The job: hold a pair of ball bearings in the nose of a hand screwdriver, from behind, and allow them to be taken out again.

The datum is the rear face of the last bearing, 16 mm outside. Only its outer ring may be touched; its end face spans 13.6 to 15.6 mm, and everything inside that turns or is a shield. Behind the bearing the nose has a clearance of 18.3 mm diameter for 1.6 mm, then an M18 x 1 internal thread up to its end at 4.5 mm. Nothing may stand out beyond that end, because the turning shaft widens to 12 mm only 0.3 mm behind it. A shaft neck of 10.6 mm runs through the middle at 1,000 rpm.

The load is the clamping force alone; working thrust goes elsewhere. Dry indoor use. Yearly need: 1,000.

The whole 4.5 mm of depth is available, so I use it: a ring turned from free-cutting steel, threaded M18 x 1 outside and flush with the end of the nose.

The front is reduced to 15.6 mm and recessed 0.5 mm deep inside 14 mm. It therefore presses on the bearing's outer ring and clears the shield and inner ring. A cone leads from the front up to the thread.

The bore is 11 mm. That leaves 0.2 mm all round the turning neck, a narrow gap that also helps to keep grease in.

A hexagon or flange would stand out behind, so the ring is tightened by a pin spanner in two blind holes, 1.5 mm wide and 2 mm deep, on a 14 mm circle. Clamping alone may not hold the ring against vibration, and a third of a turn back would bring it against the wider part of the shaft. It is therefore set with a little low-strength locking compound, on the thread only, which the spanner can still break loose. The ring is blackened against rust.

CAD program (FreeCAD, mm):

```python
"""Bearing ring."""

import FreeCAD as App
import Part
from FreeCAD import Vector

X_NOSE_END = 63.5
WEB_RELIEF_D = 14
RING_THREAD = 18
RING_BORE = 11
RING_PIN_D = 1.5
RING_PIN_PCD = 14
BEARING_D = 16
BEARING_W = 5
X_THRUST, WEB_T, SPACER_L = 30, 2, 12
X_WEB = X_THRUST + BEARING_W
X_BEARING_1 = X_WEB + WEB_T
X_SPACER = X_BEARING_1 + BEARING_W
X_BEARING_2 = X_SPACER + SPACER_L
X_RING = X_BEARING_2 + BEARING_W


def half_section(outside, inside):
    """Half section of a round piece about z, from its outside and inside profiles."""
    points = [Vector(d / 2, 0, z) for d, z in outside + inside[::-1]]
    return Part.Face(Part.makePolygon(points + points[:1]))


RING_L = X_NOSE_END - X_RING
BEARING_RING = (
    [(BEARING_D - 0.4, 0), (BEARING_D - 0.4, 0.5), (RING_THREAD, 1.7), (RING_THREAD, RING_L - 0.4), (RING_THREAD - 0.8, RING_L)],
    [(WEB_RELIEF_D, 0), (WEB_RELIEF_D, 0.5), (RING_BORE, 0.5), (RING_BORE, RING_L)])
RING_PIN_L = 2

ring = half_section(*BEARING_RING).revolve(Vector(0, 0, 0), Vector(0, 0, 1), 360)
for x in (RING_PIN_PCD / 2, -RING_PIN_PCD / 2):
    ring = ring.cut(Part.makeCylinder(RING_PIN_D / 2, RING_PIN_L, Vector(x, 0, RING_L - RING_PIN_L)))  # for a pin spanner

result = ring
Part.show(result)
```
